- Upright at each corner of a low, welded base under a bar cabinet.
- Heights count from the base frame's underside. One horizontal tube lies at 0 to 25 mm and another at 78 to 103 mm. Both are 25 mm square mild-steel tube with 45° ends, and their long sides run out to the post's outer face.
- A mild-steel rail, 25 mm wide, butts on the post's side face from 53 to 103 mm, at right angles to those tubes.
- A levelling foot stands centrally under each post. Its 7.5 mm pad and the 1.5 mm flange of its rivet nut hold the frame 9 mm off the floor, which makes the base 112 mm high. With the foot run right in, its M8 stud reaches up inside the post to 28.5 mm, so that space must stay free.
- Load: the full cabinet weighs 2,260 N. On an uneven floor it can rock on two corners, so one post may take 1,130 N, and more briefly when the cabinet is dragged.
- Indoors, near wet mops; all faces are seen.
- 2,400 a year.

The neighbours are mild-steel tube, so the post is too: S235, 25 mm square, sawn at 45° at both ends. It is 103 mm long on its outer side and 53 mm on the inner. The mitres close the frame's corners without caps or open tube ends.

The wall is 2 mm, which gives about 177 mm² of steel. At 1,130 N that is only 6 MPa, so strength doesn't set the wall. It leaves enough metal for MIG welding and for rough handling.

The corners have a 3 mm radius, to line up with ordinary square tube. The post is powder-coated with the finished frame, so the coating also covers the welds.

The model, in OpenSCAD:

```openscad
/*
Leg post, lying along x with its middle at the origin.

Its long side, the outer one on the base, faces -z. It stands with either
end up; the underside of the base frame is then at the lower end, 51.5 mm
from the origin.
*/

$fn = 96;

BASE_H = 112;
TUBE = 25;
TUBE_WALL = 2;
TUBE_R = 3;
FOOT_H = 7.5;
NUT_FLANGE = 1.5;
LEG_Z = FOOT_H + NUT_FLANGE;
LEG_H = BASE_H - LEG_Z;
length = LEG_H;
height = TUBE;

module rounded_rect(size, r) {
    offset(r = r)
        square([size[0] - 2 * r, size[1] - 2 * r], center = true);
}

// Square tube, overlong so that the mitres set its length
module tube() {
    rotate([90, 0, 90])
        linear_extrude(height = 2 * length, center = true)
            difference() {
                rounded_rect([TUBE, height], TUBE_R);
                rounded_rect([TUBE - 2 * TUBE_WALL, height - 2 * TUBE_WALL],
                             TUBE_R - TUBE_WALL);
            }
}

// 45 degree mitres, long side at the bottom
mid = (length - height) / 2;

module mitres() {
    rotate([90, 0, 0])
        linear_extrude(height = 2 * TUBE, center = true)
            polygon([
                [-mid - height, -height],
                [mid + height, -height],
                [mid - height, height],
                [-mid + height, height],
            ]);
}

intersection() {
    tube();
    mitres();
}
```
